Fifty of these a year carry both rear castors of a small towing robot. Measure from the drive axle's middle, with heights from the floor pan's top. The castors swivel at ±114 mm across and 100 mm behind the axle; each has an M5 hole square of 48 mm and bears from below at a height of 40 mm. Support comes from a 110 mm wide foot block, screwed with M6 at ±45 mm, 122 mm behind the axle, and from two posts to the deck above, M6 at ±76 mm, 112 mm behind.

An upright 8 mm hand shaft, 120 mm behind the axle on the centre line, needs its lower bush held here; the bush is 10 mm outside. Each wheel can push up with 400 N, 23 mm off its swivel axis. A 5.6 kg battery sits 144 mm ahead of the axle, so at least 2.5 kg is wanted here as a counterweight. Wheel guards reach 90 mm behind the axle from 166 mm outward, and the rear panel's ribs begin at 153 mm, its light boards at 151 mm.

Strength hardly matters here. From the edge of the foot block to a castor is 59 mm, plus 23 mm of trail. So 400 N × 82 mm on a section 52 mm deep and 15 mm thick gives 17 MPa. The counterweight sets the thickness: laser-cut from 15 mm mild steel, the beam weighs about 3 kg, centred some 115 mm behind the axle. Aluminium of this size would weigh 1 kg.

Thick plate also takes threads directly. The M5 and M6 holes are tapped right through, so the castors and supports need no nuts. The bush gets a reamed 10 mm seat with a lead-in.

In plan it is a bar, 416 mm long, from 96 to 148 mm behind the axle. That leaves 6 mm to the wheel guards, 5 mm to the panel's ribs and 3 mm to its light boards. Two tabs run forward to 66 mm to reach the castors' front holes. Zinc plating protects it.

The model, in build123d:

```python
"""Castor beam. x is across and +y ahead, from the drive axle's middle; z = 0 is the underside, 40 above the floor pan's top."""

from build123d import *

SIDES = (-1, 1)  # left, right
PITCH = {3: 0.5, 4: 0.7, 5: 0.8, 6: 1, 8: 1.25, 12: 1.75, 14: 2}
LEAD_IN = 0.5
CASTORS = [(s * x, y, -s * turn) for x, y, turn in ((114, -100, 0), (95, 249, 20)) for s in SIDES]
CASTOR_HOLES = 48
BEAM_T, BEAM_EDGE = 15, [(184, -148), (208, -124), (208, -96), (158, -96), (148, -66), (82, -66), (72, -96)]  # right half of the outline; the beam's weight offsets part of the battery's
BEAM_FOOT = (45, -122)
BEAM_PILLAR = (76, -112)
KNOB_Y = -120
SHAFT_BUSH = (10, 5.5, 15)
X, Y, Z = Vector(1, 0, 0), Vector(0, 1, 0), Vector(0, 0, 1)
ON = (Align.CENTER, Align.CENTER, Align.MIN)
CASTOR_PLACES = [Pos(x, y, 0) * Rot(0, 0, turn) for x, y, turn in CASTORS]


def facing(x, y, z, way, along=None):
    """A place whose z points along way."""
    return Plane((x, y, z), along or (Y if abs(way.X) > 0.5 else X), way).location


def grid(size, at=(0, 0)):
    """The four corners of a rectangle."""
    return [(at[0] + i * size[0] / 2, at[1] + k * size[1] / 2) for i in SIDES for k in SIDES]


def both(points):
    """Points of the right side with their mirror images."""
    return [(s * x, y) for s in SIDES for x, y in points]


def symmetric(half):
    """A whole outline from its right half."""
    return [*half, *[(-x, y) for x, y in reversed(half)]]


def spots(place, points):
    """Where points of a placed piece lie in plan."""
    return [tuple((place * Pos(*p)).position)[:2] for p in points]


def taps(d, points, z, depth, way=-Z):
    """Tapped holes along z: (thread, mouth, way in, depth)."""
    return [(d, Vector(x, y, z), way, depth) for x, y in points]


def cut_taps(holes, blind=False):
    """Cuts tapped holes in the part being built; a blind one has its core drilled three pitches deeper."""
    for d, mouth, way, depth in holes:
        with Locations(facing(*mouth, way)):
            Cylinder(d / 2, depth, align=ON, mode=Mode.SUBTRACT)
            if blind:
                Cylinder((d - PITCH[d]) / 2, depth + 3 * PITCH[d], align=ON, mode=Mode.SUBTRACT)


def beam_taps():
    return taps(5, CASTOR_SPOTS[:8], BEAM_T, BEAM_T) + taps(6, both([BEAM_FOOT, BEAM_PILLAR]), BEAM_T, BEAM_T)


CASTOR_SPOTS = [p for place in CASTOR_PLACES for p in spots(place, grid((CASTOR_HOLES, CASTOR_HOLES)))]

with BuildPart() as beam:
    with BuildSketch() as outline:
        Polygon(*symmetric(BEAM_EDGE), align=None)
        fillet(outline.vertices(), 8)
    extrude(amount=BEAM_T)
    with Locations((0, KNOB_Y, BEAM_T)):  # bush seat H7
        CounterSinkHole(SHAFT_BUSH[0] / 2, SHAFT_BUSH[0] / 2 + LEAD_IN, counter_sink_angle=90)
    cut_taps(beam_taps())

result = beam.part
```
